Under each end of an X-ray table's patient top, a cross member joins the two side rails to the linear guide on which the top shifts sideways. From the middle of its upper face, y to the rear, the rails rest on it at both ends, 880 mm over their outsides, with M6 threads at x = ±12, y = ±418. Two guide blocks lie 50 mm below that face at y = -40 and 340, each with M5 threads, 6 mm deep, on 32 mm in x and 36 mm in y.

A toothed rack is screwed to the inner side with M6 at y = -375, -265 and -155, 37 mm down. A sheet cover is screwed to the outer side with M4 at y = ±170 and ±280, 14 mm down; only 25 mm are free there from the middle. The worst load is a 200 kg patient sitting on the front edge at one end. One of the two members must be adjustable, to line up with its guide. 400 a year.

The height between rails and guide blocks is 50 mm and the width to the cover is 25 mm each way, so a 50 mm square bar fits as it comes. I saw it 870 mm long from 6061-T6, which is light on a part that moves and takes threads well.

The patient on the edge puts 1,960 N about 360 mm in front of the block's nearest screws: 706 N m. With the counterbores taken off, the section there sees about 52 MPa, a fraction of the alloy's yield.

All upright screws sit in counterbores 35 mm deep, which leaves 15 mm under the heads, so short M5 and M6 screws do. Those for the blocks enter from above, those for the rails from below, where they can still be reached with the top in place. The rail holes are 7 mm for M6, and that play lets a bar be aligned before it is tightened.

Rack and cover threads are made on both sides, so one piece serves either end.

The model, in FreeCAD:

```python
"""Top bar."""

import FreeCAD as App
import Part
from FreeCAD import Vector

UP = Vector(0, 0, 1)
DOWN = Vector(0, 0, -1)
LEFT = Vector(-1, 0, 0)
RIGHT = Vector(1, 0, 0)
SIDES = (-1, 1)


def grid(us, vs):
    return [(u, v) for u in us for v in vs]


def pair(half, middle=0):
    return [middle - half, middle + half]


def row(middle, pitch, count):
    return [middle + pitch * (k - (count - 1) / 2) for k in range(count)]


def about(centres, pattern):
    return [(u + du, v + dv) for u, v in centres for du, dv in pattern]


PITCH = {3: 0.5, 4: 0.7, 5: 0.8, 6: 1, 8: 1.25, 10: 1.5, 12: 1.75, 14: 2, 16: 2}
CLEAR = {3: 3.4, 4: 4.5, 5: 5.5, 6: 6.6, 8: 9, 10: 11, 12: 13.5, 14: 15.5, 16: 17.5}
COUNTERBORE = {4: 8.5, 5: 9.5, 6: 11, 8: 15, 12: 20}
BLOCK_20_HOLES = grid(pair(18), pair(16))
SHIFT_BLOCKS = (-40, 340)
LINE_Y = -285
SHIFT_RACK_HOLES = grid(row(20, 110, 3), [13])
BAR = 50
BAR_L = 870
BAR_SINK = 35
BAR_END_SCREWS = grid(pair(12), pair(418))
BAR_END_HOLE = 7
BAR_COVER_SCREWS = grid((-280, -170, 170, 280), [-14])


def at(points, x=None, y=None, z=None):
    """Points of a flat pattern on the plane where one coordinate is given."""
    return [Vector(x, u, v) if x is not None else Vector(u, y, v) if y is not None else Vector(u, v, z) for u, v in points]


def drill(shape, points, way, d, depth):
    """Holes that are entered from the side way."""
    return shape.cut([Part.makeCylinder(d / 2, depth, p, way * -1) for p in points])


def blind(shape, points, way, d, depth):
    """Blind threads, with the tap drill's run-on."""
    shape = drill(shape, points, way, d, depth)
    return drill(shape, points, way, d - PITCH[d], depth + 2 * PITCH[d])


def sunk(shape, points, way, d, depth, head):
    """Counterbored holes for cap screws."""
    shape = drill(shape, points, way, CLEAR[d], depth)
    return drill(shape, points, way, COUNTERBORE[d], head)


SHIFT_BLOCK_SCREWS = about(grid([0], SHIFT_BLOCKS), [(x, y) for y, x in BLOCK_20_HOLES])
SHIFT_RACK_SCREWS = about([(LINE_Y, -BAR)], SHIFT_RACK_HOLES)

# drilled on both sides, so that it fits either end
bar = Part.makeBox(BAR, BAR_L, BAR, Vector(-BAR / 2, -BAR_L / 2, -BAR))
bar = sunk(bar, at(SHIFT_BLOCK_SCREWS, z=0), UP, 5, BAR, BAR_SINK)
for d, deep in ((BAR_END_HOLE, BAR), (COUNTERBORE[6], BAR_SINK)):  # the bar floats in them until it is aligned
    bar = drill(bar, at(BAR_END_SCREWS, z=-BAR), DOWN, d, deep)
for s, way in zip(SIDES, (LEFT, RIGHT)):
    bar = blind(bar, at(SHIFT_RACK_SCREWS, x=s * BAR / 2), way, 6, 13)
    bar = blind(bar, at(BAR_COVER_SCREWS, x=s * BAR / 2), way, 4, 10)

result = bar.removeSplitter()
Part.show(result)
```
